A white lamp shines forward through the nose of a pocket drone. Its opening needs a clear cover that keeps dust out and can't be pushed in or fall out.

Requirements, measured from the opening's centre:

- Opening: 4.2 x 2 mm with 0.8 mm corners, through a 1.2 mm wall.
- The inside of the wall is flat to about 1.45 mm above the centre, where the shell's shoulder begins to curve.
- An inner deck lies 2 mm below the centre.
- The lamp's dome comes to 1.4 mm behind the wall.
- It is fitted from inside the shell, before the shell closes.
- Quantity: 50,000 a year.

The cover is a plug with a flange behind it. The flange bears on the inside of the wall, so the window can't come out forwards, and gives the glue a face well away from the visible edge.

The plug is 4.16 x 1.96 mm, 0.02 mm clear all round, and 1.1 mm long, which leaves it 0.1 mm below the outer surface where it won't be scratched first. The flange is 6.2 x 2.8 mm. It can be generous sideways, but upward it must stop at 1.4 mm, before the wall curves. At 1 mm thick it leaves 0.4 mm to the lamp's dome.

Clear polycarbonate, moulded in a polished tool, stands knocks on the nose better than acrylic. The mould parts at the flange's face and needs no slide.

The part in CadQuery (millimetres):

```python
"""Nose window."""

import cadquery as cq

WALL = 1.2
DRAFT = 0.6
WINDOW_W = 4.2
WINDOW_H = 2


def rounded_rectangle(width, height, r):
    return cq.Sketch().rect(width, height).vertices().fillet(r)


def make_nose_window():
    """z = 0 lies against the inside of the nose."""
    flange = (
        cq.Workplane("XY")
        .placeSketch(rounded_rectangle(WINDOW_W + 2, WINDOW_H + 0.8, 0.8))
        .extrude(-1, taper=DRAFT)
    )
    pane = (
        cq.Workplane("XY")
        .placeSketch(rounded_rectangle(WINDOW_W - 0.04, WINDOW_H - 0.04, 0.8))
        .extrude(WALL - 0.1)
    )
    return flange.union(pane)


result = make_nose_window()
```
